A double-acting piston drives the jaws of a gripper, and springs help it close. Its lower stop face is the datum for heights.

- Runs 22 mm in a 125 mm bore, from the cylinder floor to the housing's underside, which it meets at height 18 mm on the piston, around a 32 mm rod.
- The rod's end sits at height 12 mm. It has an M12 thread and a 4.1 mm clocking hole at radius 12 mm, 0°. No air may pass along the screw.
- Six nested spring pairs at radius 39.5 mm, lower ends at height 3.5 mm. Outer springs are 35 mm outside. Inner springs are 20 mm inside at 0°, 120° and 240°, and 22.7 mm at 60°, 180° and 300°.
- A 6 × 10 mm magnet must pass two switches centred on 258°, outside the bore.
- Loads: 6.5 bar on either side, springs up to 3,870 N, at every grip.
- Quantity: 500 a year.

Air and springs push over the whole face while the rod pulls at the centre, so the piston flexes at every grip. I turn it from 7075-T6 and passivate it, because a hard anodised layer is brittle and would start cracks.

- Each spring pair stands in a 36 mm ring pocket around a post of 19.4 or 22 mm, which centres the inner spring. The pocket floor is 2.5 mm thick, with a 0.5 mm radius at the outer wall.
- Webs of 3.5 mm remain between pockets, and 1.8 mm behind the seal groove, or 1.25 mm at the magnet's hole.
- Grooves take a seal and a guide band, so the 124.5 mm rim stays off the bore.
- The magnet sits at 261°. At 258° its hole would almost break into a spring pocket; here 2 mm remain.
- A countersink takes the M12 screw from below, and an 18 mm recess holds an O-ring under the rod.

The model, in build123d:

```python
"""Piston."""

from build123d import *

JAW_ANGLES = (180, 300, 60)
FLAT_ANGLES = (0, 120, 240)
EDGE = 0.5
ROD_BORE = 32
GLAND_DEPTH, GLAND_W = 3.2, 4
SPRING_R, POCKET_D, POCKET_LEAD = 39.5, 36, 1
MAIN_POCKETS = (FLAT_ANGLES, 32, 29, 26.5, 19.4)
SIDE_POCKETS = (JAW_ANGLES, 47.5, 46.5, 28, 22)
SPRING_POCKETS = (MAIN_POCKETS, SIDE_POCKETS)
BORE_D = 125
PIN_D = 4
PIN_SEAT_DEPTH = 5
PISTON_PIN_R = 12
PISTON_D, PISTON_T, STOP_H = 124.5, 16, 1
STOP_RING_R, BOSS_D = (45, 55), 38.5
PISTON_TOP = STOP_H + PISTON_T
BOSS_TOP = PISTON_TOP + STOP_H
ROD_SEAT_Z = 12  # deep enough to centre the rod before the clocking pin meets it
SPRING_FLOOR_Z, POCKET_FILLET = 3.5, 0.5  # the radius joins each pocket's floor to its wall
BAND_Z = 6
BAND_W = 4
BAND_GROOVE_D = 121.8
PISTON_GROOVE_D, PISTON_SEAL_Z = BORE_D - 2 * GLAND_DEPTH, 12.3
ROD_SCREW_HOLE = 13
ROD_SCREW_SINK_D = 27.5
HUB_SEAT_D = 18
HUB_SEAT_DEPTH = 2
MAGNET_L = 10
MAGNET_R = 55
MAGNET_ANGLE = 261
MAGNET_HOLE = 6.1


def polar(radius, angle, z=0, side=0):
    """The point at radius along a ray, and side to its left."""
    return Vector(radius, side, z).rotate(Axis.Z, angle)


def outline(points, plane=Plane.XZ):
    with BuildSketch(plane) as sketch:
        with BuildLine():
            Polyline(*points, close=True)
        make_face()
    return sketch.sketch


def groove(face_d, root_d, z, width):
    """The corners of a ring groove, going up."""
    return [(face_d / 2, z - width / 2), (root_d / 2, z - width / 2), (root_d / 2, z + width / 2), (face_d / 2, z + width / 2)]


rim, seat, (ring_in, ring_out) = PISTON_D / 2, ROD_BORE / 2, STOP_RING_R
sink_depth = (ROD_SCREW_SINK_D - ROD_SCREW_HOLE) / 2
with BuildPart() as piston:
    revolve(outline([
        (ROD_SCREW_HOLE / 2, STOP_H + sink_depth), (ROD_SCREW_SINK_D / 2, STOP_H),
        (ring_in - STOP_H, STOP_H), (ring_in, 0), (ring_out, 0), (ring_out + STOP_H, STOP_H), (rim - EDGE, STOP_H), (rim, STOP_H + EDGE),
        *groove(PISTON_D, BAND_GROOVE_D, BAND_Z, BAND_W),
        *groove(PISTON_D, PISTON_GROOVE_D, PISTON_SEAL_Z, GLAND_W),
        (rim, PISTON_TOP - EDGE), (rim - EDGE, PISTON_TOP), (BOSS_D / 2 + STOP_H, PISTON_TOP), (BOSS_D / 2, BOSS_TOP),
        (seat + EDGE, BOSS_TOP), (seat, BOSS_TOP - EDGE), (seat, ROD_SEAT_Z), (HUB_SEAT_D / 2, ROD_SEAT_Z),
        (HUB_SEAT_D / 2, ROD_SEAT_Z - HUB_SEAT_DEPTH), (ROD_SCREW_HOLE / 2, ROD_SEAT_Z - HUB_SEAT_DEPTH)]), Axis.Z)
    # Ring pockets for the springs
    for angles, *_, post_d in SPRING_POCKETS:
        post, wall, lead_z = post_d / 2, POCKET_D / 2, PISTON_TOP - POCKET_LEAD
        with BuildSketch(Plane.XZ, mode=Mode.PRIVATE) as profile:
            root = (wall, SPRING_FLOOR_Z)
            Polygon((post - POCKET_LEAD, PISTON_TOP), (post, lead_z), (post, SPRING_FLOOR_Z), root,
                    (wall, lead_z), (wall + POCKET_LEAD, PISTON_TOP), align=None)
            fillet(profile.vertices().sort_by_distance(root)[0], POCKET_FILLET)
        pocket = revolve(profile.sketch, Axis.Z, mode=Mode.PRIVATE)
        with PolarLocations(SPRING_R, 3, angles[0]):
            add(pocket, mode=Mode.SUBTRACT)
    with Locations(polar(MAGNET_R, MAGNET_ANGLE, PISTON_TOP)):
        Hole(MAGNET_HOLE / 2, MAGNET_L)
    with Locations((PISTON_PIN_R, 0, ROD_SEAT_Z)):
        Hole(PIN_D / 2, PIN_SEAT_DEPTH)

result = piston.part
```
